Please design the joint between leg and cross brace on a spraying drone's landing gear. There are four on each craft, 4,800 a year.

Datum is the point where the two centre lines meet. The leg is a 6061 tube, 30 mm outside with a 2 mm wall, and leans 9.2° from upright, in the plane of the brace. The brace is a level box tube, 20 mm square, and stops 29 mm short of the datum. It has to come out for repair, while this part stays on the leg for good. The two legs of each side are welded to a skid, and this leg frame is bolted to the craft. An M5 screw crosses the brace level, 48 mm from the datum.

In a hard landing the legs try to spread, and the brace pulls with about 0.3 kN. Mud, fertiliser and daily hosing are normal.

A short socket, welded to the leg, holds the brace and lets it be unscrewed. The brace can slide only 12 mm before its end meets a leg, less than the 33 mm that each socket covers, so to take it out, one side's leg frame is unbolted too and drawn outward, with the screws of both its braces undone. Box section in 6061-T6, 25 mm square with a 2 mm wall, leaves 21 mm inside: half a millimetre round the 20 mm brace, enough for welding to pull it slightly out of line. The wall matches the leg's, so both heat evenly under the torch.

The piece is sawn, then coped to a 30 mm cylinder tilted by 9.2°, so its end lies on the leaning tube all round. It reaches 62 mm from the leg's centre line and covers 33 mm of the brace.

One 5.5 mm hole goes through both side walls, 14 mm from the mouth. The pull gives 300 / (2 × 2 × 5) = 15 MPa of bearing there, so thinner stock would carry it too; welding sets the wall. Powder coat follows once the leg frame is welded.

The model, in CadQuery:

```python
"""Brace lug. A socket for the brace, coped to the leg, whose axis passes through the origin."""

from math import radians, tan
import cadquery as cq

LEG_D = 30
SPLAY = 9.2
SKID_Y = 295
SKID_Z = 27
BRACE_Z = 403
LUG_W, LUG_WALL, LUG_Y = 25, 2, 172
CLIP_SCREW_Y = (152, 186)


def leg_y(z):
    return SKID_Y - (z - SKID_Z) * tan(radians(SPLAY))


LUG_L = leg_y(BRACE_Z) - LUG_Y
LUG_FROM = 4

leg = (
    cq.Workplane("XY")
    .circle(LEG_D / 2)
    .extrude(LUG_W, both=True)
    .rotate((0, 0, 0), (0, 1, 0), SPLAY)
)
screw_hole = (
    cq.Workplane("XZ", origin=(leg_y(BRACE_Z) - CLIP_SCREW_Y[1], 0, 0))
    .circle(5.5 / 2)
    .extrude(LUG_W, both=True)
)

result = (
    cq.Workplane("YZ", origin=(LUG_FROM, 0, 0))
    .rect(LUG_W, LUG_W)
    .rect(LUG_W - 2 * LUG_WALL, LUG_W - 2 * LUG_WALL)
    .extrude(LUG_L - LUG_FROM)
    .cut(leg)
    .cut(screw_hole)
)
```
